The operator of a cutting press pulls its arm sideways over the work and back, up to 2,000 times a day. He needs something upright to hold near the arm's front end.

- The arm offers a vertical M14 thread, 24 mm deep, with a flat seat about 25 mm across at its mouth.
- A normal pull is up to 50 N; allow for a 200 N shove at the top.
- A trip lever passes over the arm's path, so nothing may stand higher than 120 mm above the seat.
- It must not work loose, and must be replaceable with a spanner.
- Indoor use, bare hands, 200 a year.

A plain round bar does this. I cut 14 mm bright S235 bar to 118 mm, thread its foot M14 and paint it, so the bar's own surface serves as the grip and nothing is turned down.

It screws 20 mm into the arm and stands 98 mm above the seat, under the lever's path. The thread runs on past the seat for an M14 nut, which locks it; about 85 mm stay free for the hand.

The weakest section is the thread's root of about 11.5 mm. A 200 N shove at the top gives 200 x 98 = 19,600 N mm there, or about 130 MPa, which S235 stands. Both ends have a 1.5 mm chamfer: below it starts the thread, above it takes the sharp edge off for the palm.

The part in CadQuery (millimetres):

```python
"""Swing peg, upright; z = 0 is its foot, and the arm's seat is at z = 20."""

import cadquery as cq

THREAD_RELIEF = {8: (2.5, 1), 12: (3, 1.3), 14: (4, 1.5), 16: (4, 1.5), 44: (14, 4.2), 84: (4, 1.5)}  # its width, and its depth, which is also that of the thread's chamfer
PEG_D = 14
PEG_L = 118

result = (
    cq.Workplane("XY")
    .circle(PEG_D / 2)
    .extrude(PEG_L)  # M14 below
    .edges("%CIRCLE")
    .chamfer(THREAD_RELIEF[PEG_D][1])
)
```
